Connect a blower's outlet to the vent slots of a robot vacuum, so that exhaust air does not wander through the electronics. Blower noise and vibration should not reach the shell.

Datum: robot centre on the floor. The nozzle points left and ends 102 mm from the centre. It is straight for its last 8 mm, and its outside spans 47.0 to 64.8 behind centre and 55.8 to 72 high. The slots, 20 × 2.4 each, stand in two columns centred 54 and 78 behind, in five rows from 53 to 71 high. The shell's inner wall is round; at 77 behind it lies 153 to the left.

In the way are a wheel housing, which ends 43.5 behind, the chassis rim, 50 high, and the shell's underside at 74. The air is filtered and slightly warm. Annual quantity 150,000.

Noise and vibration rule out a rigid duct, so this is one piece of TPE, injection moulded, that is to touch only the blower.

A cuff grips the last 6 mm of the nozzle. Its bore is 0.25 mm smaller on every side, so it stretches on and needs no clamp. The wall is about 1.5 mm, enough to keep its shape.

From the nozzle the sleeve widens over 48 mm, from 17 × 16 to 29 × 19 mm inside. That doubles the area, slows the air and lets it reach slots in both columns. The wheel housing leaves no room ahead, so nearly all the widening goes rearward: 11 mm, against 1 mm forward. Above and below, the mouth fills the height between rim and shell with 1 mm left at the top and 1 at the bottom. A mouth 0.8 mm higher would leave 0.2 mm at the top, which is too little: a soft moulding, the blower's seat and the shell together vary by more, so it could touch the shell and pass vibration to it. The cuff is tight as well: stretched over the nozzle, which is 72 high, a wall of 1.5 mm would reach 73.5 and leave 0.5 mm under the shell. The cuff's top is therefore 0.5 mm thinner, from outside, so that about 1 mm is left all along; the nozzle bears the 1 mm of wall that remains, and toward the mouth it thickens to 1.5 mm again.

The sleeve stops 150 mm from the centre. It never touches the curved wall, so it passes no vibration to it. Some air will escape through the gap of 3 to 15 mm; how much is to be tested.

The model, in FreeCAD:

```python
"""Exhaust sleeve. Leads the blower's air to the vents, and damps its noise."""

import FreeCAD as App
import Part
from FreeCAD import Vector

BLOWER_SEAT = 55.8
NOZZLE_X, NOZZLE_Y, BLOWER_TOP = -102, (-64.8, -47), 72
SLEEVE_END, SLEEVE_FLARE, SLEEVE_WALL = -150, 11, 1.3
CUFF_ROOF = 0.8  # the wall is thinner over the nozzle, to stay clear of the shell


def rect(x, y0, y1, z0, z1):
    return Part.makePolygon([
        Vector(x, y0, z0),
        Vector(x, y1, z0),
        Vector(x, y1, z1),
        Vector(x, y0, z1),
        Vector(x, y0, z0),
    ])


(rear, front), cuff = NOZZLE_Y, NOZZLE_X + 6


def duct(grow):
    top = BLOWER_TOP + min(grow, CUFF_ROOF)
    nozzle = rect(NOZZLE_X, rear - grow, front + grow, BLOWER_SEAT - grow, top)
    # the mouth stays 1 mm clear of rim and shell
    mouth = rect(SLEEVE_END, rear - SLEEVE_FLARE - grow, front + 1 + grow,
                 BLOWER_SEAT - 3.5 - grow, BLOWER_TOP - 0.32 + grow)
    straight = Part.Face(nozzle).extrude(Vector(cuff - NOZZLE_X, 0, 0))
    return straight.fuse(Part.makeLoft([nozzle, mouth], True))


sleeve = duct(SLEEVE_WALL).cut(duct(-0.25))

result = sleeve
Part.show(result)
```
